To set the last axis of a robot to zero, a sprung pin feels a mark on the reducer's input shaft, which turns 50 times for one turn of the tool. This piece carries the mark. The right one of the 50 turns is found first, by eye: a hole in the tool's flange then stands at a mark on the housing.

From the outer face of the shaft's bearing, along the shaft:
- The shaft is Ø10. The bearing's inner ring may be touched up to Ø13.8, and nothing else there may be.
- The reducer's input hub begins at 17.5 mm. An end screw pulls it toward the bearing, through this piece. The hub is reached through a hole of Ø13.2 in the reducer's fixed case, whose face lies at 16 mm.
- The pin's axis crosses the shaft at 9 mm; its tip, a flat of Ø0.6, rests 14 mm from the shaft's axis and moves 1.7 mm inward, where the mark must stop it.

5,400 rpm; grease; 400 a year. The mark's angle is set at assembly.

It is a spacer and a wheel in one, turned from C45 so that the end screw can clamp it without crushing it.

Sleeves of Ø12.8 at both ends fill the 17.5 mm between bearing and hub. They touch only the inner ring and pass the case's Ø13.2 hole. The wheel between them is Ø26 and 8 mm wide, centred under the pin, which then stands 1 mm clear when the shaft runs.

The mark is a 90° V-notch 0.95 mm deep, cut with a chamfer mill. The pin's tip doesn't reach the floor: it settles on both flanks 0.7 mm down, which with the 1 mm gap makes its stroke of 1.7 mm. An error of 0.1 mm there is 0.1 / 13 rad, or 0.44° of the shaft, and less than 0.01° at the tool.

The Ø10.025 bore slides over the shaft. There is no keyway: the wheel is turned to its angle, bonded and then clamped.

CAD program (CadQuery, mm):

```python
"""Notch wheel. z runs along the shaft toward the reducer; the bearing's outer face lies at z = 58."""

import cadquery as cq

FORK_HALF = 58
A6_GAUGE_X = -67
STUB_D = 10
BEARING_GRIP = 0.005
BOND_PLAY = 0.02  # under a ring that is slid on and bonded with retaining compound
COLLAR_D = 12.8  # bears on the inner ring of a bearing
GENERATOR_HUB = (-0.5, 17)
A6_SEAT = 76
NOTCH_WHEEL = (26, 8)  # on the A6 input shaft
NOTCH_LENGTH, NOTCH_DEPTH, NOTCH_FLOOR = 3, 1, 0.1


def notch(r, z, above=0.5):
    """A V along z, sunk into an upright cylinder of radius r at its +x side."""
    half = NOTCH_DEPTH + above
    seat = cq.Plane(origin=(r + above, 0, z), xDir=(0, 0, 1), normal=(-1, 0, 0))
    return (
        cq.Workplane(seat)
        .slot2D(NOTCH_LENGTH + 2 * half, 2 * half)
        .extrude(half - NOTCH_FLOOR / 2, taper=45)
    )


WHEEL_ENDS = (FORK_HALF, A6_SEAT + GENERATOR_HUB[0])
WHEEL_SIDES = [way * NOTCH_WHEEL[1] / 2 - A6_GAUGE_X for way in (-1, 1)]


def make_notch_wheel():  # the end screw clamps it between the bearing and the A6 wave generator
    rim = (
        cq.Workplane("XY", origin=(0, 0, WHEEL_SIDES[0]))
        .circle(NOTCH_WHEEL[0] / 2)
        .extrude(NOTCH_WHEEL[1])
        .edges("%CIRCLE")
        .chamfer(0.3)
    )
    return (
        cq.Workplane("XY", origin=(0, 0, WHEEL_ENDS[0]))
        .circle(COLLAR_D / 2)
        .extrude(WHEEL_ENDS[1] - WHEEL_ENDS[0])
        .union(rim)
        .faces(">Z")
        .workplane()
        .hole(STUB_D + BEARING_GRIP + BOND_PLAY)
        .faces("<Z or >Z")
        .edges(cq.selectors.RadiusNthSelector(0))
        .chamfer(0.3)
        .cut(notch(NOTCH_WHEEL[0] / 2, -A6_GAUGE_X))
    )


result = make_notch_wheel()
```
